- Job: on a core drill rig, guide the rim of a starting bit so that it doesn't wander across the concrete. It is slid up to the bit, then drawn back.
- Carried by two parallel 10 mm rods, 120 mm apart and 27 mm above the floor. Each ends in a shoulder and an M8 thread that reaches 13 mm past it.
- Bits are 62 to 300 mm in diameter, with vertical axes midway between the rods.
- Drawn back, the rods' shoulders stand 173 mm from the bit's axis, and a turning 300 mm bit must pass.
- The base's front is then 2.5 mm behind the shoulders. Midway between the rods it has an open slot, 54 mm wide, in which the upright column stands 10 mm behind the shoulders.
- Load: up to 250 N from the bit along the rods. Only one rod is clamped, and beyond that load it slips. The other slides freely in its guide.
- Wet, with abrasive slurry.
- 1,200 a year.

One guide has to centre every bit from 62 to 300 mm, so the front is a shallow vee, 96 mm wide and 10 mm deep. A bit touches it at two points, about 6 mm either side of the middle for the smallest and 31 mm for the largest, so all of them bear on the flanks.

The vee would leave 5 mm of the 15 mm bar at its root. The back therefore bulges by 7 mm, which keeps 12 mm there. The clamped rod takes the 250 N, 60 mm from the middle, and the guides of both rods share the 15 N m that would skew the bar. Bending is therefore 7.5 N m in the middle, or 17 MPa on the 18 × 12 mm section. It is as much at the rods, or 20 MPa where the threads leave 10 of the 18 mm. On the sliding rod's side it is as much all the way, so it also makes 20 MPa where the bulge starts and the bar is thinnest, at 11.3 mm.

Drawn back, the bulge enters the base's slot and stays 3 mm short of the column. It starts 30 mm from the middle, which leaves 1.5 mm free at the slot's edges. If it started at 42 mm, its flanks would be 3.2 mm proud there, where there is room for 2.5 mm, and the steady would meet the base 0.7 mm too early.

Aluminium 6061-T6 resists the wet and mills quickly. The profile is milled from plate with 5 mm corner radii, then faced to 18 mm. Two M8 threads go right through, so the rods screw in to their shoulders and need no nuts on the side where the bit turns.

CAD program (CadQuery, mm):

```python
"""Steady."""

import cadquery as cq

SIDES = (-1, 1)

ROD_Y = 60
STEADY_T = 15
STEADY_H = 18
STEADY_HALF = 70
STEADY_VEE = 7
STEADY_OUTLINE = [(0, -STEADY_HALF), (STEADY_T, -STEADY_HALF), (STEADY_T, -48), (STEADY_T - STEADY_VEE - 3, 0), (STEADY_T, 48), (STEADY_T, STEADY_HALF),
                  (0, STEADY_HALF), (0, 30), (-STEADY_VEE, 10), (-STEADY_VEE, -10), (0, -30)]  # the bulge clears the edges of the base's slot
STEADY_R = 5
STEADY_HOLES = [(s * ROD_Y, 0) for s in SIDES]

holes = (
    cq.Workplane("YZ")
    .pushPoints(STEADY_HOLES)
    .circle(8 / 2)
    .extrude(STEADY_T + 1, both=True)
)

result = (
    cq.Workplane("XY")
    .polyline(STEADY_OUTLINE)
    .close()
    .extrude(STEADY_H / 2, both=True)
    .edges("|Z")
    .fillet(STEADY_R)
    .cut(holes)
)
```
